We need the visible neck, a fixed cover round the head's drive. It carries no load but a knock and a bow tie's band. Heights are from the neck plate; x points to the servo, y to the robot's back.

The plate has two M4 threads at x 0, y ±53, and reaches to y ±62. The head's underside turns at 147. The torso's arched top closes round the neck at a height of 62 to 67, with a Ø93 hole; below that nothing shows.

Inside is a bearing housing of Ø80; above the neck, at 147 to 153, is the flange of Ø82 that carries the head. Both are mounted before the neck goes on from above. The servo stands partly outside the neck: with its pinion it takes x 27 to 57, y -18 to 38, up to a height of 55. White, indoors, 12 a year.

At a dozen a year a sintered PA12 tube needs no tool, and it can be smoothed and painted white. It is Ø90 outside with a 2.5 wall. The Ø85 bore slips down over the Ø82 flange with 1.5 to spare all round, so the drive can be finished and tried first. The tube is 145 high and ends 2 under the turning head.

The servo breaks through the wall, so a window is cut from x 12 outward, y -24 to 44, up to 58. It leaves 6 beside the servo and 3 above the pinion's screws. It is open at the foot, so the neck can come straight down past the pinion. The torso hides it, as it ends at least 4 below the torso's top.

Two lugs, 16 wide and 4 thick, reach out to the M4 screws and are hidden too.

The model, in CadQuery:

```python
"""Neck. The fixed tube, z = 0 on the neck plate; its window lets the servo's pinion in."""

import cadquery as cq

CLEAR = {3: 3.4, 4: 4.5, 5: 5.5, 6: 6.6, 8: 9}  # ISO 273 clearance holes
WALL = 2.5
SHOULDER_Z = 1254
NECK_D = 90
NECK_TOP = 1418
POST = 30
NECK_PLATE_T = 4
NECK_LUG_Y = 53
NECK_PLATE_TOP = SHOULDER_Z + POST / 2 + NECK_PLATE_T

lugs = (
    cq.Workplane("XY")
    .slot2D(2 * NECK_LUG_Y + 16, 16, 90)
    .pushPoints([(0, NECK_LUG_Y), (0, -NECK_LUG_Y)])
    .circle(CLEAR[4] / 2)
    .extrude(4)
)
bore = cq.Workplane("XY").circle(NECK_D / 2 - WALL).extrude(NECK_TOP - NECK_PLATE_TOP)
window = cq.Workplane("XY").box(50, 68, 58, centered=False).translate((12, -24, 0))

neck = (
    cq.Workplane("XY")
    .circle(NECK_D / 2)
    .extrude(NECK_TOP - NECK_PLATE_TOP)
    .union(lugs)
    .cut(bore)
    .cut(window)
)

result = neck
```
